The stump of a little finger presses against the inside of a hard plastic arch to close a prosthetic finger. Something soft has to lie between them.

Datum: the middle of the arch's rear edge, on its inner face, x forward along the crown.

- Across, the inner face is flat for 1.2 mm and then curves down on each side with a 6 mm radius. The arch's crown is 11 mm long. From about 3 mm ahead of the rear edge its side walls close in, from 13 mm apart to about 6 mm at the front.
- The rear edge at x = 0 is thin and would cut into the finger, which continues behind it.
- The stump is 11 mm wide and ends about 7 mm ahead of the edge.
- Force: 87 N as a short peak, on some 75 mm².
- No thicker than 1.5 mm, since the stump needs the room.
- It stays in place through sweat and washing, and can be renewed.

One per hand, 50 hands a year.

The pad is cut flat from foam sheet and glued into the arch, where it takes the curve. At 1 mm it stays within the room allowed.

In front of the edge it narrows with the walls, in a half oval 9 mm long. That reaches past the end of the stump and stops 2 mm short of the arch's front, so no foam hangs out there. Behind the edge a tongue runs back 8 mm. It is the part that matters most: it carries the foam over the thin edge, so that the finger never bears on it. The tongue's rear corners are rounded to 2 mm against peeling.

To each side it wraps 65 degrees round the arch, about 12 mm across when in place. Lower down, the walls only guide the stump.

The peak is 87 / 75, or about 1.2 MPa. Firm foam spreads this a little but cannot lower the mean, so the full force is for short moments only.

The model, in FreeCAD:

```python
"""Little stump pad. The cup, or vault, is the arch into which it is glued."""

import math

import FreeCAD as App
import Part
from FreeCAD import Vector

# Layers from the side of the prosthetic finger in to the arch's inner face
STRIP = 1.5  # steel at the finger's side
ROOT_GAP = 0.2  # play inside the steel
LINK_CHEEK = 1.7  # a moving plastic link between steel and arch
GAP = 0.3
VAULT_FLAT = 0.6  # not a layer: half the width of the flat at the arch's crown
CUP_WALL = 1.2  # thickness of the arch's sides
STUMP_PAD = 1.0
PAD_WRAP = 65  # degrees to each side of the crown
TONGUE = 8.0
TONGUE_ROUND = 2.0
OVAL_NOSE = 0.85  # its radius, as a part of the half width
WIDTH = 23
OVAL = 9

root_half = WIDTH / 2 - STRIP - ROOT_GAP
cup_radius = root_half - LINK_CHEEK - GAP - CUP_WALL - VAULT_FLAT

# The walls of the outline reach past both faces of the pad
LOW = cup_radius - 2 * STUMP_PAD
HIGH = cup_radius + STUMP_PAD


def vault_line(radius, x):
    """Across a vault: a narrow flat, and an arc on each side."""
    def point(side, angle):
        a = math.radians(angle)
        return Vector(x, side * (VAULT_FLAT + radius * math.sin(a)), radius * math.cos(a) - cup_radius)

    return [Part.LineSegment(point(-1, 0), point(1, 0)).toShape()] + [
        Part.Arc(*(point(side, angle) for angle in (0, 45, 90))).toShape() for side in (1, -1)
    ]


def on_vault(x, y, radius):
    """A point of the plan on the glued face, moved along the face's normal to another radius."""
    a = math.asin((y - VAULT_FLAT) / cup_radius)
    return Vector(x, VAULT_FLAT + radius * math.sin(a), radius * math.cos(a) - cup_radius)


def arc_points(x, y, radius, start, end, steps=32):
    """Points of an arc in the plan, angles in radians."""
    angles = [start + (end - start) * i / steps for i in range(steps + 1)]
    return [(x + radius * math.cos(a), y + radius * math.sin(a)) for a in angles]


def curved_wall(points):
    """A wall square to the vault, along a curve of the plan."""
    lengths = [0.0]
    for a, b in zip(points, points[1:]):
        lengths.append(lengths[-1] + math.dist(a, b))
    edges = []
    for radius in (LOW, HIGH):
        curve = Part.BSplineCurve()
        curve.interpolate(Points=[on_vault(x, y, radius) for x, y in points], Parameters=lengths)
        edges.append(curve.toShape())
    return Part.makeRuledSurface(*edges)


# The plan: a tongue behind the cup, and a half oval of three arcs in it
half = VAULT_FLAT + cup_radius * math.sin(math.radians(PAD_WRAP))
radius = OVAL_NOSE * half
flank = (OVAL**2 + half**2 - 2 * OVAL * radius) / (2 * (half - radius))
joint = math.atan2(flank - half, OVAL - radius)
nose = arc_points(OVAL - radius, 0, radius, math.asin(VAULT_FLAT / radius), joint)
side = arc_points(0, half - flank, flank, joint, math.pi / 2)
corner = arc_points(TONGUE_ROUND - TONGUE, half - TONGUE_ROUND, TONGUE_ROUND, math.pi / 2, math.pi)

# Walls on one side of the crown
flat_side = Part.Face(Part.makePolygon([
    on_vault(*side[-1], LOW),
    on_vault(*corner[0], LOW),
    on_vault(*corner[0], HIGH),
    on_vault(*side[-1], HIGH),
    on_vault(*side[-1], LOW),
]))
back_y = (VAULT_FLAT, (VAULT_FLAT + half - TONGUE_ROUND) / 2, half - TONGUE_ROUND)
low = [on_vault(-TONGUE, y, LOW) for y in back_y]
high = [on_vault(-TONGUE, y, HIGH) for y in back_y]
back_side = Part.Face(Part.Wire([
    Part.Arc(*low).toShape(),
    Part.LineSegment(low[2], high[2]).toShape(),
    Part.Arc(*high).toShape(),
    Part.LineSegment(high[0], low[0]).toShape(),
]))
walls = [curved_wall(nose + side[1:]), flat_side, curved_wall(corner), back_side]
walls += [wall.mirror(Vector(0, 0, 0), Vector(0, 1, 0)) for wall in walls]

# Walls across the flat at the crown
rise = Vector(0, 0, HIGH - LOW)
tip = on_vault(*nose[0], LOW)
walls.append(Part.Arc(tip, Vector(OVAL, 0, tip.z), Vector(tip.x, -tip.y, tip.z)).toShape().extrude(rise))
walls.append(Part.LineSegment(low[0], Vector(low[0].x, -low[0].y, low[0].z)).toShape().extrude(rise))

outline = Part.makeCompound(walls)
outline.sewShape()

# A longer and wider vault of the pad's thickness, from which the outline parts the pad
start = -TONGUE - 1
outer = vault_line(cup_radius, start)
inner = vault_line(cup_radius - STUMP_PAD, start)
feet = [
    Part.LineSegment(
        Vector(start, s * (VAULT_FLAT + cup_radius), -cup_radius),
        Vector(start, s * (VAULT_FLAT + cup_radius - STUMP_PAD), -cup_radius),
    ).toShape()
    for s in (1, -1)
]
profile = Part.Wire([outer[0], outer[1], feet[0], inner[1], inner[0], inner[2], feet[1], outer[2]])
vault = Part.Face(profile).extrude(Vector(TONGUE + OVAL + 2, 0, 0))

pieces, _ = vault.generalFuse([outline])
result = next(s for s in pieces.Solids if s.isInside(Vector(0, 0, -STUMP_PAD / 2), 1e-6, False))
Part.show(result)
```
